This disc is the back of a hose reel's hub. It carries the spokes and the equipment, and a brake acts on it. Datum: the reel's axis; y points to the valve block.

- Boss: 34.8 mm register, welded in the centre.
- Eight 10 mm rods lie radially on the back face, every 45 degrees from x, with inner ends at 150 mm radius. They are welded on.
- Brake pad: 20 mm across, on the back face at 128 mm radius, up to 520 N. Disc and frame together should give about 1.8 mm under it.
- On the front, all screwed from behind with button heads: four posts, M6, at x, y = ±74; valve block, M6, at (-16, 158) and (52, 158); electronics box, M5, at (±70, -128), with corners at 191 mm radius.

The hose coil begins at 352 mm radius. Wet, gritty surroundings. 120 a year.

The disc is a flat plate with holes, so it is laser-cut from 4 mm stainless 304. That welds to the boss and the rods, and the bare face can serve as brake track without rusting.

At 410 mm diameter it backs the electronics box to its corners and overlaps each rod by 55 mm for welding, yet stays well inside the coil.

The brake pad sweeps a band from 118 to 138 mm radius. Nothing may stand there, and the given pattern allows it: the post screws' heads end at 110 mm, and those of the box begin at 141 mm. The rods start further out.

The centre hole is 35 mm, which lets the boss locate itself before welding. M6 holes are 6.6 mm and M5 holes 5.5 mm, enough to take up weld distortion. The disc stays flat and unribbed, because some give under the pad is wanted; the 1.8 mm is to be tested on the first reel.

The model, in CadQuery:

```python
"""Hub disc."""

import cadquery as cq


def grid(dx, dy, x=0, y=0):
    return [(x + i * dx / 2, y + j * dy / 2) for i in (-1, 1) for j in (-1, 1)]


HUB_D = 410
HUB_T = 4
HUB_POSTS = grid(148, 148)
MANIFOLD_Y = 141
MANIFOLD_SCREWS = [(-16, 17), (52, 17)]
DRIVER_Y = -128
DRIVER_FEET = [(-70, 0), (70, 0)]

result = (
    cq.Workplane("XY")
    .circle(HUB_D / 2)
    .circle(35 / 2)
    .pushPoints(HUB_POSTS + [(x, y + MANIFOLD_Y) for x, y in MANIFOLD_SCREWS])
    .circle(6.6 / 2)
    .pushPoints([(x, y + DRIVER_Y) for x, y in DRIVER_FEET])
    .circle(5.5 / 2)
    .extrude(HUB_T)
)
```
